A tailgate latch has a claw and a pawl on separate pivots, and one spring design is to drive both, so 600,000 are needed a year. The spring sits on an 18 mm sleeve, with its straight leg against a fixed 4 mm post that is 4.8 mm high and 16.2 mm from the axis. The driven piece offers a hole 15.2 mm from the axis; it starts 10.7 mm above the floor on which the spring lies and is 5 mm thick. Seen from the driven piece, the spring is wound clockwise, and the hook's place in the hole is 8 degrees short of the post with the pawl at rest and 30 degrees short with the claw open. At rest the pawl needs at least 100 N mm. The claw needs at least 80 N mm when open, and winds the spring through a further 76 degrees from there. Expect damp, grease and -40 to 80 C.

The load should wind the coil up, so this is a left-hand torsion spring with one straight leg for the post and one hooked leg for the hole. It is coiled from 1.3 mm spring steel wire, stress relieved and zinc-flake coated.

With 3.75 turns on a 21 mm mean diameter the rate is 206,000 x 1.3^4 / (64 x 21 x 3.75) = 117 N mm per radian, or 2 N mm per degree. Wound 70 degrees it holds the pawl with 143 N mm. On the claw, 48 degrees when open gives 98 N mm, and 124 degrees at the far end gives 253 N mm, which is 1,170 MPa in the wire.

The model shows the spring in place with the pawl at rest, so already wound by those 70 degrees. It must be coiled to its free shape, with the same legs but 3.56 turns on a 22.1 mm mean diameter; coiled as drawn, it would not load the resting pawl at all.

Over the claw's last 54 degrees the bore shrinks from 19.7 to 18.9 mm, still clear of the sleeve. The hooked leg leaves the top of the coil and passes about 0.5 mm over the post. Its end then rises 8 mm and enters the hole by 3.3 mm.

The model, in CadQuery:

```python
"""Latch spring, drawn in place with the pawl at rest: wound 70 degrees from its free shape.

z = 0 is the middle of the lowest wire, 0.65 mm above the floor on which the spring lies."""

from math import cos, radians, sin
import cadquery as cq

LATCH_SPRING = (1.3, 10.5, 3.75, 12, 11, 8)


def polar(r, angle):
    return r * cos(radians(angle)), r * sin(radians(angle))


def latch_spring(wire, radius, turns, fixed, moving, hook):
    pitch = 1.1 * wire
    height = pitch * turns
    bend = 1.5 * wire
    end_angle = -360 * turns

    # Coil
    helix = cq.Wire.makeHelix(pitch, height, radius, lefthand=True)
    start = cq.Workplane("XZ", origin=(radius, 0, 0))
    coil = start.circle(wire / 2).sweep(helix, isFrenet=True, clean=False)

    # Straight fixed leg
    fixed_leg = start.circle(wire / 2).extrude(-fixed)

    # Moving leg, bent up into the hook
    end = (*polar(radius, end_angle), height)
    outward = (*polar(1, end_angle), 0)
    inward = (*polar(-1, end_angle), 0)
    along = (*polar(1, end_angle - 90), 0)
    path = (
        cq.Workplane(cq.Plane(origin=end, xDir=along, normal=inward))
        .moveTo(0, 0)
        .lineTo(moving - bend, 0)
        .tangentArcPoint((moving, bend), relative=False)
        .lineTo(moving, hook)
    )
    moving_leg = (
        cq.Workplane(cq.Plane(origin=end, xDir=outward, normal=along))
        .circle(wire / 2)
        .sweep(path, clean=False)
    )

    return coil.union(fixed_leg, clean=False).union(moving_leg, clean=False)


sizes = LATCH_SPRING

result = latch_spring(*sizes)
```
